A lifting platform slides on four vertical rods that hang from it, and each rod needs a post to run in. That makes 800 posts a year.

The datum is the post's seat in the steel base plate: a milled spot 62 mm across with a 30 mm pilot hole, 5 mm deep to the underside, and three M5 threads on a 46 mm circle. The screws are M5 × 16 and must not stick out below.

The rod is 20 mm in diameter. Its lower end is 29.5 mm above the seat when the platform is down and 90.5 mm when it is up. The platform's underside comes down to 127 mm. The rod runs in a bronze bush, 24 mm outside and 25 mm long, pressed into your post.

The rods have play, so in a hard stop one post may catch the whole side load of 570 N at its bush. It must not lean noticeably.

The post should hold its bush as high as it can, so that the short rod is still fully guided when raised. It is 123 mm tall, 4 mm under the lowered platform. The bush sits in the top 25 mm, from 98 mm up, and the raised rod still reaches 7.5 mm below it.

It is a round part, turned from 6061-T6. The body is 36 mm across with a 22 mm bore, which the rod enters freely. A 570 N push acts 99.5 mm above the foot, so it bends the body with 57 N m. The stress is 14 MPa and the top moves about 0.04 mm.

The foot is 60 mm across and 11 mm thick, which spreads the three screws. M5 × 16 through 11 mm leaves 5 mm of thread, exactly the plate's depth under the spot. A 30 mm pilot, 4 mm long, centres the post and stays 1 mm inside the plate's underside.

The part in build123d (millimetres):

```python
"""Guide column."""

import math
from build123d import *

BUSH_D = 24
GUIDE_BUSH_L = 25
COLUMN_D = 36
COLUMN_H = 123
COLUMN_FOOT = (60, 11)
COLUMN_PCD = 46
COLUMN_PILOT = (30, 4)
COLUMN_BORE = 22
CLEAR = {3: 3.4, 4: 4.5, 5: 5.5, 6: 6.6, 8: 9}


def sin(degrees):
    return math.sin(math.radians(degrees))


def cos(degrees):
    return math.cos(math.radians(degrees))


def bolt_circle(radius, count, start=0):
    return [(radius * cos(start + 360 * k / count), radius * sin(start + 360 * k / count)) for k in range(count)]


def level(part, z):
    """The edges that lie wholly at this height."""
    return [e for e in part.edges() if all(abs((e @ t).Z - z) < 1e-3 for t in (0, 0.3, 0.6, 1))]


LOW, HIGH = (Align.CENTER, Align.CENTER, Align.MIN), (Align.CENTER, Align.CENTER, Align.MAX)


def on_top(points, z):
    return Locations(*[(x, y, z) for x, y in points])


with BuildPart() as column:
    Cylinder(COLUMN_FOOT[0] / 2, COLUMN_FOOT[1], align=LOW)
    Cylinder(COLUMN_D / 2, COLUMN_H, align=LOW)
    Cylinder(COLUMN_PILOT[0] / 2, COLUMN_PILOT[1], align=HIGH)
    with Locations((0, 0, COLUMN_H)):
        CounterBoreHole(COLUMN_BORE / 2, BUSH_D / 2, GUIDE_BUSH_L)
    chamfer(level(column, COLUMN_H) + [e for e in level(column, -COLUMN_PILOT[1]) if e.radius > COLUMN_BORE / 2], 0.5)
    with on_top(bolt_circle(COLUMN_PCD / 2, 3), COLUMN_FOOT[1]):
        Hole(CLEAR[5] / 2, COLUMN_FOOT[1])

result = column.part
```
